This housing holds the works of a robot's main servo motor. There are three per robot, so 2,400 a year. Measure along the shaft from the drive's mounting face. A flange, 172 across, ends at 12 mm, with a 115 spigot on to 16 and four 5.5 holes on a 130 circle. The stator, 115 across, sits from 26 to 51; its winding heads are 107 across and stand out 6.5 at each end. A 35 x 10 bearing sits from 60 to 70. The brake, 83 across, seats at 72 on three M4 screws on a 72 circle. A 112 cap, with four M4 on a 100 circle, closes the end at 104. A power socket, 26 square with a 13.8 body and four M3 screws on a 19.8 square, goes on one side. Its 6.5 lead must reach a splice that a fitter can open. A bent sheet cover shuts the splice, with two M4 screws 72 apart at 92. The motor runs 35 K warm in grinding dust. No tool may cost over 15,000 dollars.

At 2,400 a year a permanent mould pays, and it stays inside the tool limit where a pressure die would not. I cast it in A356, which also carries heat away from the stator. The body is 148 mm across at the front, so the flange screws have metal round them, and it tapers for the mould.

One bore from the front takes the stator at 115.06, leaving room for adhesive. Behind it the bore is 113, which gives the winding heads 3 mm of air. The bearing seat is 34.99, to offset most of the aluminium's growth when warm.

The socket's lead enters a ring channel, 7.5 deep, behind the winding. It runs round to a box on the opposite side, where 8 mm holes lead into a splice room with a 62 by 46 window. An earth screw sits there too. A 90 mm bore from the back clears the brake.

The part in CadQuery (millimetres):

```python
"""Motor housing."""

import math
import cadquery as cq

DRAFT = math.tan(math.radians(1.5))
STOCK = 3
LEAD = 0.5
BOND = 0.06
WARM_GRIP = 0.0004  # of its diameter, by which a bearing is tight in aluminium; rounded to 0.01 here, it offsets most of the growth when 35 K warmer
PITCH = {3: 0.5, 4: 0.7, 5: 0.8, 6: 1, 8: 1.25, 10: 1.5, 12: 1.75, 16: 2}
POINT, JIG_POINT = math.tan(math.radians(20)), math.tan(math.radians(31))  # of a 140 and a 118 degree drill
DRIVE_T = 12
MOTOR_R, MOTOR_END, MOTOR_BOSS_R, MOTOR_BACK, MOTOR_PCD = 74, 95, 56, 104, 130
TERMINAL_W = 92
TERMINAL_OUT = 86
TERMINAL_END = 92
LID_SCREWS = 72
CAP_PCD = 100
BACK_PCD, BACK_ANGLE = 124, 65  # two screws close the housing's lifting holes
STATOR_D = 115
STATOR_Z = 26
STATOR_L = 25
WINDING_ROOM, CHANNEL_D, CHANNEL_DEPTH, SPLICE_DEPTH = 113, 83, 7.5, 25  # 3 of air round the winding heads
REAR_BEARING_Z = 60
BRAKE_Z = 72
BRAKE_PCD = 72
SOCKET_W = 26
SOCKET_HOLES = 19.8
SOCKET_D = 14
LEAD_WAY_D = 8
LEAD_WAY_Y = 17
SOCKET_Z = 61


def rounded(w, h, r):
    return cq.Sketch().rect(w, h).vertices().fillet(r)


def drafted(x0, x1, y0, y1, r, z0, z1):
    """A rounded rectangle drawn from z0 to z1, with draft."""
    w, h, inset = x1 - x0, y1 - y0, (z1 - z0) * DRAFT
    top = rounded(w - 2 * inset, h - 2 * inset, max(r - inset, 3))
    return (
        cq.Workplane("XY", origin=((x0 + x1) / 2, (y0 + y1) / 2, z0))
        .placeSketch(rounded(w, h, r), top.moved(cq.Location((0, 0, z1 - z0))))
        .loft(ruled=True)
    )


def revolved(points):
    """A revolve about z of a half section (radius, z)."""
    return cq.Workplane("XZ").polyline(points).close().revolve(360, (0, 0, 0), (0, 1, 0))


def tapped(places, d, depth):
    """Tapped holes, with their drilled ends, at the points of a workplane."""
    core, floor = d - PITCH[d], depth + 3 * PITCH[d]
    hole = revolved([(0, 1), (d / 2, 1), (d / 2, -depth), (core / 2, -depth), (core / 2, -floor),
                     (0, -floor - core / 2 * POINT)]).val()
    return places.eachpoint(lambda place: hole.moved(place), True)


def gripping(d):
    return d - round(WARM_GRIP * d, 2)


FRONT = cq.Plane((0, 0, DRIVE_T), (1, 0, 0), (0, 0, -1))
BACK = cq.Plane((0, 0, MOTOR_BACK), (1, 0, 0), (0, 0, 1))
TERMINAL_FACE = cq.Plane((-TERMINAL_OUT, 0, (DRIVE_T + TERMINAL_END) / 2), (0, 0, 1), (-1, 0, 0))
SPLICE_FLOOR = cq.Plane((SPLICE_DEPTH - TERMINAL_OUT, 0, (DRIVE_T + TERMINAL_END) / 2), (0, 0, 1), (-1, 0, 0))
POWER_SOCKET = cq.Plane((MOTOR_R - 3, 0, SOCKET_Z), (0, 0, 1), (1, 0, 0))

# casting
front, back = DRIVE_T - STOCK, MOTOR_BACK + STOCK
section = cq.Sketch().polygon([
    (0, front), (MOTOR_R, front), (MOTOR_R - 2, MOTOR_END - 8), (MOTOR_R - 9, MOTOR_END),
    (MOTOR_BOSS_R, MOTOR_END), (MOTOR_BOSS_R - 0.5, back), (0, back), (0, front),
])
for x, z, r in [(MOTOR_R - 2, MOTOR_END - 8, 4), (MOTOR_R - 9, MOTOR_END, 4), (MOTOR_BOSS_R, MOTOR_END, 3)]:
    section = section.reset().vertices(cq.selectors.NearestToPointSelector((x, z, 0))).fillet(r)
section = section.reset()

housing = (
    cq.Workplane("XZ")
    .placeSketch(section)
    .revolve(360, (0, 0, 0), (0, 1, 0))
    .rotate((0, 0, 0), (0, 0, 1), 180)
)
housing = housing.union(
    drafted(-TERMINAL_OUT - 4, -57, -TERMINAL_W / 2 - 1, TERMINAL_W / 2 + 1, 5, front, TERMINAL_END)
)
splice_room = drafted(6 - TERMINAL_OUT, -61, -28, 28, 7, front - 1, TERMINAL_END - 8).faces(">Z").edges().fillet(3)
housing = housing.cut(splice_room)

# front: stator seat, winding room, lead channel, bearing seat and shaft way
stator_r, bearing_r = (STATOR_D + BOND) / 2, gripping(35) / 2
housing = housing.cut(cq.Workplane(FRONT).circle(110).extrude(STOCK))
housing = housing.cut(revolved([
    (0, DRIVE_T),
    (stator_r + LEAD, DRIVE_T),
    (stator_r, DRIVE_T + LEAD),
    (stator_r, STATOR_Z + STATOR_L),
    (WINDING_ROOM / 2, STATOR_Z + STATOR_L),
    (WINDING_ROOM / 2, REAR_BEARING_Z + CHANNEL_DEPTH),
    (CHANNEL_D / 2, REAR_BEARING_Z + CHANNEL_DEPTH),
    (CHANNEL_D / 2, REAR_BEARING_Z),
    (bearing_r + LEAD, REAR_BEARING_Z),
    (bearing_r, REAR_BEARING_Z + LEAD),
    (bearing_r, REAR_BEARING_Z + 10),
    (15, REAR_BEARING_Z + 10),
    (15, REAR_BEARING_Z + 16),
    (0, REAR_BEARING_Z + 16),
]))
housing = housing.cut(tapped(cq.Workplane(FRONT).polarArray(MOTOR_PCD / 2, 45, 360, 4), 5, 14))  # flange screws

# back: brake room, brake screws and cap screws
housing = housing.cut(cq.Workplane(BACK).circle(65).extrude(STOCK))
housing = housing.cut(cq.Workplane(BACK).circle(45).extrude(BRAKE_Z - MOTOR_BACK))
housing = housing.cut(
    cq.Workplane("XY", origin=(0, 0, BRAKE_Z))
    .polarArray(BRAKE_PCD / 2, 0, 360, 3)
    .circle(2)
    .extrude(REAR_BEARING_Z - BRAKE_Z)
)
housing = housing.cut(tapped(cq.Workplane(BACK).polarArray(CAP_PCD / 2, 45, 360, 4), 4, 12))

# terminal box
lid_holes = [(10 - TERMINAL_OUT, way * LID_SCREWS / 2) for way in (-1, 1)]
housing = housing.cut(tapped(cq.Workplane("XY", origin=(0, 0, TERMINAL_END)).pushPoints(lid_holes), 4, 10))  # cover screws
housing = housing.cut(cq.Workplane(TERMINAL_FACE).rect(100, 110).extrude(5))
housing = housing.cut(cq.Workplane(TERMINAL_FACE).center(49, 0).rect(22, 120).extrude(-2))  # relief for the cover's bend
housing = housing.cut(
    cq.Workplane(TERMINAL_FACE).center(3, 0).rect(62, 46).extrude(-SPLICE_DEPTH).edges("|X").fillet(10)
)  # splice window
housing = housing.cut(
    cq.Workplane(SPLICE_FLOOR)
    .pushPoints([(3.5, 0), (11, -LEAD_WAY_Y), (11, LEAD_WAY_Y), (27, -10)])
    .circle(LEAD_WAY_D / 2)
    .extrude(-19)
)  # lead ways
housing = housing.cut(tapped(cq.Workplane(SPLICE_FLOOR).pushPoints([(26, 14)]), 5, 10))  # earth

# power socket
housing = housing.cut(cq.Workplane(POWER_SOCKET).rect(SOCKET_W + 4, 50).extrude(4))
socket_hole = revolved([(0, 1), (SOCKET_D / 2, 1), (SOCKET_D / 2, -15.5), (0, -15.5 - SOCKET_D / 2 * JIG_POINT)])
housing = housing.cut(cq.Workplane(obj=socket_hole.val().moved(POWER_SOCKET.location)))
housing = housing.cut(tapped(cq.Workplane(POWER_SOCKET).rarray(SOCKET_HOLES, SOCKET_HOLES, 2, 2), 3, 7))

# lifting holes and their screw seats
back_screws = cq.Workplane("XY", origin=(0, 0, MOTOR_END - 1)).polarArray(BACK_PCD / 2, BACK_ANGLE, 360, 2)
housing = housing.cut(tapped(back_screws, 5, 12))
housing = housing.cut(back_screws.circle(4.5).extrude(3))

result = housing
```
